The yellow control box of a hoist shows one lit digit. Its front needs a dark face that frames the digit, hides the hole in the box and helps to keep out splashes.

What it meets, in mm:

- a recess in the box, 77.4 × 54.4 and 0.8 deep, corner radius 2.2;
- a hole through the recess's floor, 13 × 19, on the same centre as the pane;
- a clear pane, 12.8 × 18.8, to be glued to this part's back, centred 1.5 below the recess's centre;
- the digit, 5.9 × 10.9, on the same centre as the pane and 3.7 behind the box's front face.

The whole digit must be readable from 25 degrees to either side. The face gets wiped, knocked and touched with gloves, and nothing may stand proud to catch a sling. Quantity: 4,000 a year.

A flat face in a shallow recess needs no mould. I cut it from black polycarbonate film on a steel-rule die; the film takes knocks without cracking.

Film of 0.8 mm would fill the recess alone, and common adhesive tape of 0.13 mm would lift it 0.13 mm proud of the box. So the film is 0.5 mm thick: with the tape that makes 0.63 mm, and the face lies 0.17 mm below the box's. It measures 77 × 54 mm with corners of 2 mm radius, which leaves 0.2 mm all round in the recess for placing by hand. Adhesive holds it and seals the hole behind.

The opening is a compromise between sight and glue. At 10 × 16 mm it leaves about 2 mm on each side of the digit. With the digit 3.7 − 0.17 = 3.53 mm behind the film's face, all of it can be seen up to atan(2.05 / 3.53) = 30 degrees from the side. The pane then overlaps the film by 1.4 mm all round, enough for a closed ring of adhesive. The opening sits 1.5 mm below the panel's centre, in line with the digit.

CAD program (CadQuery, mm):

```python
"""Front panel. The origin is the middle of the opening, in the back face, with +Y up.

PANEL_Z and DIGIT_Z are the heights of the panel's and the digit's centres above the box's underside.
"""

import cadquery as cq

PANEL = (77, 54, 0.5)  # with 0.13 of tape behind it, it stays below the face of the box
PANEL_Z = 31
DIGIT = (10, 16)
DIGIT_Z = 29.5


def rounded(w, h, r, depth, centre=(0, 0)):
    return (
        cq.Workplane("XY")
        .center(*centre)
        .rect(w, h)
        .extrude(depth)
        .edges("|Z")
        .fillet(r)
    )


panel = rounded(*PANEL[:2], 2, PANEL[2], (0, PANEL_Z - DIGIT_Z))
result = panel.cut(rounded(*DIGIT, 0.5, PANEL[2]))
```
